In the grid of a potato cutter, this blade lies under five others that cross it. Heights are from the floor of its slot, toward the cutting side.

- The frame's slot is 0.9 mm wide and 10.3 mm deep, and runs across a 111 mm square frame with a 76.2 mm window. The frame continues 6.7 mm below the floor.
- The crossing blades are 0.8 mm thick at 12.7 mm pitch, one at the centre. They go in afterwards from the cutting side, and are cut away up to 2.6 mm above the floor.
- Pegs that push the strips out stop 3.7 mm below the floor, and should pass this blade's back.
- Load: up to 200 N along the window, onto the edge.
- It must stay in when the frame is handled, yet be replaceable.
- Wet food contact; 60,000 a year.

The crossing blades drop in from the cutting side, so this one must be notched from its edge, and that takes away most of its height. With 200 N spread over 76.2 mm, the bending moment at the middle notch is 1,905 N mm. A back level with the slot's floor would leave 2.2 mm of 0.8 mm strip there, at nearly 3,000 MPa.

So the back stands 3.2 mm below the floor inside the window. That leaves 5.4 mm at about 490 MPa, which hardened 420 stainless carries, and the pegs still pass by 0.5 mm.

The blade is blanked from strip, hardened, then ground to 10 degrees a side. Its notches are 1.2 mm wide, for 0.2 mm each side of a crossing blade.

The 14 mm ends are blunt and lower than the edge, so they can be pressed on. Three dimples on each, to alternate sides, make them 0.1 mm tight in the slot.

CAD program (OpenSCAD, mm):

```openscad
/* Lower blade. */

$fn = 96;
eps = 0.01;

PITCH = 12.7;
CELLS = 6;
WINDOW = PITCH * CELLS;
BLADE_L = 109;
BLADE_H = 10;
BLADE_T = 0.8;
BELLY_L = WINDOW - 1;
LOWER_BELLY = 3.2;
// degrees a side, the halving notch and the belly's corners
BEVEL = 10;
NOTCH = 1.2;
BELLY_R = 0.5;
LOWER_NOTCH = 2.8;
// the blunt ends of a blade
TANG_L = 14;
TANG_H = 8.3;
// three dimples, to alternate sides, make each tang a spring that is 0.1 tight in its slot
DIMPLE_AT = 47;
DIMPLE_PITCH = 5;
DIMPLE_D = 1.5;
DIMPLE_H = 0.1;
DIMPLES = [for (end = [-1, 1], n = [-1:1]) [end * DIMPLE_AT + n * DIMPLE_PITCH, n == 0 ? -1 : 1]];
BLADE_AT = [for (i = [1:CELLS - 1]) PITCH * (i - CELLS / 2)];
notch_end = LOWER_NOTCH;
opens = 1;
belly = LOWER_BELLY;

heel = BLADE_H - BLADE_T / 2 / tan(BEVEL);

module bevelled_bar() {
    rotate([90, 0, 90])
        linear_extrude(BLADE_L + 2 * eps, center = true)
            polygon([
                [-belly - eps, -BLADE_T / 2],
                [heel, -BLADE_T / 2],
                [BLADE_H, 0],
                [heel, BLADE_T / 2],
                [-belly - eps, BLADE_T / 2]
            ]);
}

module outline() {
    // tangs and belly, with the inner corners between them filled
    offset(r = -BELLY_R) offset(delta = BELLY_R) {
        translate([-BLADE_L / 2, 0])
            square([BLADE_L, TANG_H]);
        // the belly's upper end lies within the tangs' rectangle
        offset(r = BELLY_R) offset(delta = -BELLY_R)
            translate([-BELLY_L / 2, -belly])
                square([BELLY_L, belly + TANG_H / 2]);
    }
    translate([-(BLADE_L - 2 * TANG_L) / 2, 0])
        square([BLADE_L - 2 * TANG_L, BLADE_H + eps]);
}

module notches() {
    for (x = BLADE_AT)
        translate([x, notch_end + opens * BLADE_H / 2])
            hull()
                for (end = [-1, 1])
                    translate([0, end * BLADE_H / 2])
                        circle(d = NOTCH);
}

module blade() {
    intersection() {
        bevelled_bar();
        linear_extrude(2 * BLADE_T, center = true)
            difference() {
                outline();
                notches();
            }
    }
}

// a 45 degree cone, run on by eps below its base
module dimple(x, z, side) {
    translate([x, TANG_H / 2, z])
        rotate([side > 0 ? 0 : 180, 0, 0])
            translate([0, 0, -eps])
                cylinder(h = DIMPLE_H + eps, r1 = DIMPLE_D / 2 + DIMPLE_H + eps, r2 = DIMPLE_D / 2);
}

difference() {
    union() {
        blade();
        for (d = DIMPLES)
            dimple(d[0], d[1] * BLADE_T / 2, d[1]);
    }
    for (d = DIMPLES)
        dimple(d[0], -d[1] * BLADE_T / 2, d[1]);
}
```
